A toy robot's arm must click round when a child forces it. I need the driving member of that joint, inside the body. All positions are along the shoulder axis from the middle of the body.

- Drive lever: a hexagonal pocket 7 mm across flats, mouth at 24.0, floor at 20.6.
- Arm stub: twelve pointed teeth facing inward, radii 3.5 to 4.7 mm, 0.87 mm high, rooted at 26.7.
- Body shell: a bearing with a 10.1 mm bore that ends at 26.0.
- Pin through the stub: 4.65 mm across with two flats 3.9 mm apart, ending at 24.0, with a pilot for a 2.3 mm screw. A spring pulls it outward with 14 N.

The joint carries 0.01 N m in normal use and must slip near 0.08 N m. The member also keeps the arm in the body against 70 N outward. Both arms use it: 400,000 a year.

Three jobs meet on one axis: take the drive, slip, and hold the arm in. I stack them in one acetal moulding, since acetal slides well on the stub's teeth.

A hexagon 6.85 mm across flats enters the lever by 3.1 mm. It needs no fastening there, so the arm plugs in when the body is closed.

The outer face carries twelve pointed teeth that match the stub's. With 14 N, a mean radius of 4.1 mm, a ramp of about 42 degrees and friction of 0.2, they slip at 14 x 4.1 x tan 54° = 79 N mm, in steps of 30 degrees.

The flange is 12.6 mm across, too large for the 10.1 mm bearing, and 1.6 mm thick. A flatted socket keys the pin. The screw's head pulls on a 1 mm floor at the bottom of a well in the hexagon; 70 N shears it at 70 / (π x 4.4 x 1) = 5 MPa.

The part in CadQuery (millimetres):

```python
"""Arm clutch. Screwed to the arm's pin inside the shell, it holds the arm in; turning the arm from outside lets its hexagon find the lever"""

import math
import cadquery as cq

DRAFT = 0.6  # degrees, on ribs, bosses and bores
LEAD = 0.3  # chamfer on spigots and on the bores that take a shaft
CLEAR_D = 2.5
WELL_D = 4.8
ARM_PIN_D = 4.8
ARM_PIN_FLATS = 3.9
SHOULDER_RATCHET = (12, 3.5, 4.7, 0.9)
HEX_AF = 7
HEX_FLOOR = 20.6
FLANGE_D, FLANGE_FACES, CLUTCH_SCREW_X = 12.6, (24.2, 25.8), 23  # of an arm's clutch


def slope(angle):
    return math.tan(math.radians(angle))


def tenon(sides, flats, root, tip, angle=0.0):
    """A drafted pad with a chamfered tip."""
    across = 1 / math.cos(math.pi / sides)
    length = root - tip - LEAD
    return (
        cq.Workplane("XY", origin=(0, 0, tip))
        .polygon(sides, (flats - 2 * LEAD) * across)
        .workplane(offset=LEAD)
        .polygon(sides, flats * across)
        .workplane(offset=length)
        .polygon(sides, (flats + 2 * length * slope(DRAFT)) * across)
        .loft(ruled=True)
        .rotate((0, 0, 0), (0, 0, 1), angle)
    )


def ratchet_tooth(sizes, face):
    """One of a clutch's pointed teeth, standing up from z = face."""
    count, inner, outer, height = sizes
    land = 0.15
    root_widths = [2 * radius * slope(180 / count) - land for radius in (inner, outer)]

    def corners(widths):
        return [(inner, -widths[0] / 2), (outer, -widths[1] / 2), (outer, widths[1] / 2), (inner, widths[0] / 2)]

    return (
        cq.Workplane("XY", origin=(0, 0, face))
        .polyline(corners(root_widths)).close()
        .workplane(offset=height - 0.03)
        .polyline(corners((land, land))).close()
        .loft(ruled=True)
    )


inner, outer = FLANGE_FACES
clutch = cq.Workplane("XY", origin=(0, 0, inner)).circle(FLANGE_D / 2).extrude(outer - inner)
clutch = clutch.union(tenon(6, HEX_AF - 0.15, inner, HEX_FLOOR + 0.3, 30))

tooth = ratchet_tooth(SHOULDER_RATCHET, outer)
count = SHOULDER_RATCHET[0]
for k in range(count):
    clutch = clutch.union(tooth.rotate((0, 0, 0), (0, 0, 1), 360 * k / count))

pin_plane = cq.Workplane("XY", origin=(0, 0, CLUTCH_SCREW_X + 1))
pin = pin_plane.circle(ARM_PIN_D / 2 + 0.05).extrude(3)
pin = pin.intersect(pin_plane.rect(ARM_PIN_FLATS + 0.1, 8).extrude(3))

well_r = (WELL_D - 0.2) / 2
well_depth = CLUTCH_SCREW_X - HEX_FLOOR
well = cq.Workplane(
    obj=cq.Solid.makeCone(well_r + well_depth * slope(DRAFT), well_r, well_depth, cq.Vector(0, 0, HEX_FLOOR))
)
screw = cq.Workplane("XY", origin=(0, 0, CLUTCH_SCREW_X)).circle(CLEAR_D / 2).extrude(outer - CLUTCH_SCREW_X)

result = clutch.cut(pin).cut(well).cut(screw)
```
